- The hand's half of a quick changer, fixed under the hand's body.
- Datum: parting face z = 0, hand upward.
- From below: a 38.97 mm pilot, 5.5 mm tall with a 1.5 mm chamfer, hollow to 35 mm; a 4 mm dowel at (0, −25.5), 2.5 mm proud; a coupling ring with M68 × 1 inside thread up to z = 5.
- Above: the body's underside at z = 10, with a 22 mm centring hole 5.1 mm deep, three M4 threads on a 51 mm circle (90°, 210°, 330°), and a 4 mm dowel at (0, −25.5), 3.5 mm proud.
- Contact board: 34 mm across, 1.6 mm thick, contact face at z = 4.5; two M2 × 5 screws on a 28 mm circle at 30° and 180°. Its leads go up the middle.
- Tilting load 5.5 N m. 60 a year.

What matters is that recess, thread and neck share one axis, so they're turned in one chucking from 6061-T6. The upper pilot follows.

The 39 mm recess takes the changer's pilot with 0.03 mm of play. It is 6.1 mm deep, which puts the contact board's face at 4.5 mm and leaves 0.6 mm over the pilot. The 3.9 mm web above gives the M2 screws 3.4 mm of thread. An 18 mm bore passes the leads.

The M68 thread is 4.5 mm long and ends at a 63 mm neck. Three countersunk M4 screws lie between recess and thread, their heads 0.2 mm under the face, so that the dowel can ride over them while the hand is turned into place. Tilting pulls about 5,500 / (1.5 × 25.5) = 144 N on the worst one.

One 4.05 mm hole runs through and takes both dowels from opposite ends: 6 mm of pin in 10 mm.

The model, in CadQuery:

```python
"""Hand flange. The parting face, z = 0 in the brief, lies at z = 92 here; the hand is upward."""

from math import cos, radians, sin
import cadquery as cq

AXIS_Z = 190
LEAD = 0.3  # lead-in chamfer
GAP = 0.2  # from the parting face up to the M4 screws' heads
SLIP = 0.03  # off the diameter of a spigot
CLEAR = {1.6: 1.8, 2: 2.2, 2.5: 2.7, 3: 3.4, 4: 4.5, 6: 6.6}
SUNK_HEAD = {1.6: 3, 2: 4.48, 4: 8.96}
BODY_UNDER = -88
LOBE_ANGLES = (90, 210, 330)
BOARD_T = 1.6
FLANGE_Z = AXIS_Z - 98
NECK_D = 63
RING_M = 68
THREAD_L = 4.5
CHANGER_PILOT = 39
MOUTH_LEAD = 0.5
CHANGER_PCD = 51
CHANGER_DOWEL = 4
DOWEL_PLAY = 0.05
DOWEL_AT = (0, -CHANGER_PCD / 2)
BODY_PILOT = 22
BODY_PILOT_L = 4.5
FLANGE_BORE = 18
CONTACT_Z = FLANGE_Z + 4.5
CONTACT_SCREWS = (28, (30, 180))


def circle_of(pcd, angles):
    return [(pcd / 2 * cos(radians(a)), pcd / 2 * sin(radians(a))) for a in angles]


def half_section(*steps):
    """The section of a round piece from (diameter, z) corners."""
    return cq.Workplane("XZ").polyline([(d / 2, z) for d, z in steps]).close()


top, thread_top, board = AXIS_Z + BODY_UNDER, FLANGE_Z + THREAD_L, CONTACT_Z + BOARD_T
pilot = BODY_PILOT - SLIP
flange = half_section(
    (CHANGER_PILOT + 2 * MOUTH_LEAD, FLANGE_Z), (RING_M - 1.4, FLANGE_Z), (RING_M, FLANGE_Z + 0.7), (RING_M, thread_top), (NECK_D, thread_top), (NECK_D, top), (pilot, top),
    (pilot, top + BODY_PILOT_L - LEAD), (pilot - 2 * LEAD, top + BODY_PILOT_L), (FLANGE_BORE, top + BODY_PILOT_L), (FLANGE_BORE, board),
    (CHANGER_PILOT, board), (CHANGER_PILOT, FLANGE_Z + MOUTH_LEAD),
).revolve(360, (0, 0, 0), (0, 1, 0))

# The parting face, seen from below: y stays, x is reversed
parting_face = cq.Workplane(cq.Plane(origin=(0, 0, FLANGE_Z), xDir=(-1, 0, 0), normal=(0, 0, -1)))
dowel_hole = CHANGER_DOWEL + DOWEL_PLAY
flange = (
    flange.copyWorkplane(parting_face)
    .pushPoints(circle_of(CHANGER_PCD, LOBE_ANGLES))
    .cskHole(CLEAR[4], SUNK_HEAD[4] + 2 * GAP, 90)  # the changer's dowel rides over these heads to its hole
    .copyWorkplane(parting_face)
    .pushPoints([DOWEL_AT])
    .cskHole(dowel_hole, dowel_hole + 2 * MOUTH_LEAD, 90)  # the body's dowel enters it from above
    .copyWorkplane(cq.Workplane("XY", origin=(0, 0, top)))
    .pushPoints(circle_of(*CONTACT_SCREWS))
    .hole(2, top - board)
)

result = flange
```
